Four rollers, 90 mm in diameter and 20 mm wide, support the journals of a rotor being balanced, and each turns on a fixed pin that projects from a steel carriage. The carriage has a reamed 16 mm bore, 30 mm deep; measured from its face, the roller starts at 1 mm, and inside it two 6002 bearings (bore 15 mm, inner rings 20.4 mm across) lie from 1.35 to 10.35 mm and from 11.65 to 20.65 mm, with a spacer between the inner rings, which must be clamped together. A 12 mm journal is the worst case: 441 N of weight and 158 N of unbalance press each roller with (441 + 158) / (2 × 0.43) = 0.7 kN, rotating force must not work the pin loose, and 480 pins are needed a year.

Any looseness here would show up as false unbalance, so the pin is a press fit: its seat is ground to 16.03 mm for the 16 mm bore and, with lead-in and relief, fills the full 30 mm depth. The rest is turned from C45 bright bar in collets.

A collar 20 mm in diameter and 1.35 mm thick bears on the carriage and on the first inner ring. It sets the roller 1 mm off the carriage without touching the outer ring.

The 15 mm journal ends 0.3 mm inside the second bearing. A washer under an M6 screw in the pin's end therefore presses on the ring and not on the pin, and clamps both rings and the spacer.

Beside the collar a relief 1.5 mm wide lets the grinding wheel run out. At 15.43 mm diameter it is the most stressed section: 0.7 kN acting 12.5 mm away gives about 24 N/mm², little for C45.

The model, in build123d:

```python
"""Roller pin. z points away from the carriage, from the roller's near face; the carriage's face is at z = -1."""

import math
from build123d import *

RIGHT = (1, 0, 0)
BACK = (0, 1, 0)
UP = (0, 0, 1)
DOWN = (0, 0, -1)
CUT = Mode.SUBTRACT
LEAD_IN = 0.5
PRESS, UNDERCUT, UNDERCUT_W = 0.03, 0.3, 1.5  # a ground pin's oversize in a reamed seat; relief for the wheel at its shoulder
CARRIAGE_U = (20, 50)
ROLLER_W = 20
BEARING_BORE = 15
BEARING_W = 9
CLIP_GROOVE_W = 1.3
AXLE_SHORT = 0.3  # an axle ends inside its bearing, so that the washer clamps the rings
ROLLER_RECESS, ROLLER_PIN_D = (ROLLER_W - CLIP_GROOVE_W) / 2 - BEARING_W, 16
PITCH = {3: 0.5, 4: 0.7, 5: 0.8, 6: 1, 8: 1.25, 10: 1.5, 12: 1.75, 14: 2, 16: 2}
TAP_DRILL = {3: 2.5, 4: 3.3, 5: 4.2, 6: 5, 8: 6.8, 10: 8.5, 12: 10.2, 14: 12, 16: 14}
AXLE_THREAD = 13


def span(ends):
    return ends[1] - ends[0]


def at(point, z=UP, x=None):
    """A place whose z axis points along z."""
    return Location(Plane(origin=point, z_dir=z, x_dir=x or (BACK if abs(z[0]) > 0.5 else RIGHT)))


def outline(points, plane):
    """A sketch through the points; a third number is that corner's radius."""
    with BuildSketch(plane) as sketch:
        Polygon(*[p[:2] for p in points], align=None)
        for radius in sorted({p[2] for p in points if len(p) > 2}):
            fillet([v for v in sketch.vertices() if any(p[2:] == (radius,) and math.dist(p[:2], (v.X, v.Y)) < 1e-4 for p in points)], radius)
    return sketch.sketch


def turned(points, mode=Mode.ADD):
    """Revolves (radius, z) points about z."""
    revolve(outline(points, Plane.XZ), Axis.Z, mode=mode)


def rounds(d, points, way, length, mode=Mode.ADD):
    with Locations(*[at(p, way) for p in points]):
        Cylinder(d / 2, length, align=(Align.CENTER, Align.CENTER, Align.MIN), mode=mode)


def holes(d, points, way, depth):
    rounds(d, points, way, depth, CUT)


def tapped(m, points, way, depth):
    """Blind threads, drilled three pitches deeper."""
    holes(TAP_DRILL[m], points, way, depth + 3 * PITCH[m])
    holes(m, points, way, depth)


def press_seat(bore, tip, shoulder, stock):
    """The outline of a spigot for a reamed bore, with its lead-in and relief; it has stock until it is ground."""
    r, relief = (bore + PRESS) / 2, shoulder - UNDERCUT_W
    return [(0, tip), (r - LEAD_IN, tip), (r + stock, tip + 3 * (LEAD_IN + stock)), (r + stock, relief), (r - UNDERCUT, relief), (r - UNDERCUT, shoulder)]


stock = 0

r, tail, end = BEARING_BORE / 2, -1 - span(CARRIAGE_U), ROLLER_W - ROLLER_RECESS - AXLE_SHORT
with BuildPart() as pin:
    turned([*press_seat(ROLLER_PIN_D, tail, -1, stock), (10, -1), (10, ROLLER_RECESS), (r, ROLLER_RECESS), (r, end - 1), (r - LEAD_IN, end), (0, end)])
    tapped(6, [(0, 0, end)], DOWN, AXLE_THREAD)

result = pin.part
```
